- Shows a service engineer, by eye, when a robot joint stands at its origin or at a second known angle.
- Glued to a flat on the rim of one link. The smallest flat is 27 mm wide round the rim and 12.5 mm long along the joint's axis.
- The next link carries a notch 4 mm wide. Across the gap it is 7 mm away at one joint and 2 mm at the other.
- The plate's pointer must lie at the edge that faces that notch, on the middle of the flat.
- No load beyond wiping and cleaning; spatter and dust, indoors.
- Three in each robot, 4,500 a year.

All that matters here is a crisp mark in the right place. I cut a V into the edge that faces the other link, 4 mm wide to match the notch, and nearly 4 mm deep so that it still reads through paint. When V and notch line up, the joint is at its origin, or with the elbow's second plate 50 degrees from it, to within what the eye can judge.

The plate is 24 x 12 mm, a little smaller than the smallest flat, so one shape serves all three places and there is room to shift it before the glue sets. The V is in the middle, so the plate can be centred on its flat.

It is 2 mm 5052 aluminium, cut by laser: it does not rust where the paint chips, and it is stiff enough to stay flat on the glue. The outer corners are rounded by 1 mm for the cleaning cloth.

CAD program (FreeCAD, mm):

```python
"""Mark plate."""

import FreeCAD as App
import Part
from FreeCAD import Vector

MARK_W, MARK_L, MARK_T, NOTCH_W = 24, 12, 2, 4  # origin marks: a plate's V or a notch faces a notch in the next link

half = MARK_W / 2

corners = [(-half, 0), (-NOTCH_W / 2, 0), (0, NOTCH_W), (NOTCH_W / 2, 0), (half, 0), (half, MARK_L), (-half, MARK_L)]
points = [Vector(u, v, 0) for u, v in corners]
plate = Part.Face(Part.makePolygon(points + points[:1])).extrude(Vector(0, 0, MARK_T))


def upright(shape):
    """The edges through the thickness."""
    return [e for e in shape.Edges if abs(e.CenterOfMass.z - MARK_T / 2) < 0.01]


plate = plate.makeFillet(1, [e for e in upright(plate) if abs(e.CenterOfMass.x) > half - 0.01])
plate = plate.makeFillet(0.3, [e for e in upright(plate) if abs(e.CenterOfMass.x) < 0.01])

result = plate
Part.show(result)
```
